- Holds down the loose jet stack inside an oil diffusion pump. Once a year its nut is undone and the stack lifted off over it.
- Datum: top of a boss on the boiler floor, on the pump's axis. The boss has an M8 thread 14 mm deep.
- The stack's top face is 362.5 mm up and has a 10.2 mm hole.
- On it stands a spring of 11.9 mm inside diameter. Pressed to 12 mm it gives 33 N, at 3.6 N/mm. That length must not depend on how hard the nut is tightened.
- Over the spring come an M8 washer, 1.6 mm thick, and an M8 nut, 6.8 mm high.
- A cold cap hangs 390 mm up and must not be touched.
- Vapour lifts the stack, which is mild steel, with about 13 N.
- Surroundings: vacuum, oil vapour up to 240 C, solvent at cleaning.
- 120 a year.

The spring's force depends on its length, so the rod has to set that length. Its 10 mm shank is 374.5 mm long, from the boss to 12 mm above the stack. Each end steps down to M8. The washer stops on the upper shoulder, and the spring is 12 mm long however hard the nut is turned.

The spring hardly loads the rod: 33 N on the thinnest section, 6.2 mm across, is 1 MPa. The nut loads it far more, since it pulls the washer against the shoulder and stretches the neck between them. At 3 N·m it pulls with about 1.9 kN (torque / (0.2 x 8 mm)), which is 62 MPa. About half the torque also twists the neck, which adds 32 MPa of shear; together they count as sqrt(62² + 3 x 32²) = 83 MPa. Annealed 304 yields at some 205 MPa when cold but at only about 120 MPa at 240 C, which the neck would reach at about 4.3 N·m. So the nut is tightened to 3 N·m and no more. The 10 mm diameter is there for the shoulders, and it guides the stack's 10.2 mm hole.

Both threaded ends are 12 mm long. The lower one fits the 14 mm thread without touching bottom. The upper one takes washer and nut and ends 3.5 mm below the cold cap. A relief 2.5 mm wide beside each shoulder lets the parts seat fully.

304 stainless withstands the oil and solvent without a coating. Heated by 220 K it grows about 0.4 mm more than the steel stack, which costs the spring only 1.5 N.

It is turned from 10 mm bar, so only the ends are cut.

CAD program (CadQuery, mm):

```python
"""Tie rod."""

import cadquery as cq

EDGE = 1
FLOOR_Z = 190
FLOOR_T = 12
SHEET = 1.5
POOL_Z = FLOOR_Z + FLOOR_T
TIERS = [(125, 440), (85, 510), (46, 575)]
JET_GAP = 2
JET_CAP_Z = TIERS[-1][1] + JET_GAP + SHEET
BOSS_H = 14
ROD_D = 10
ROD_THREAD = 8
ROD_END = 12
ROD_NECK = 6.2
ROD_RELIEF = 2.5
SPRING_L = 12
ROD_Z = POOL_Z + BOSS_H
ROD_L = JET_CAP_Z + SPRING_L - ROD_Z  # from shoulder to shoulder

relief = cq.Workplane("XY").circle(ROD_D / 2).circle(ROD_NECK / 2).extrude(ROD_RELIEF)

result = (
    cq.Workplane("XY", origin=(0, 0, -ROD_END))
    .circle(ROD_THREAD / 2)
    .extrude(ROD_L + 2 * ROD_END)
    .faces("<Z or >Z")
    .chamfer(EDGE)
    .cut(relief.translate((0, 0, -ROD_RELIEF)))
    .cut(relief.translate((0, 0, ROD_L)))
    .union(cq.Workplane("XY").circle(ROD_D / 2).extrude(ROD_L))
)
```
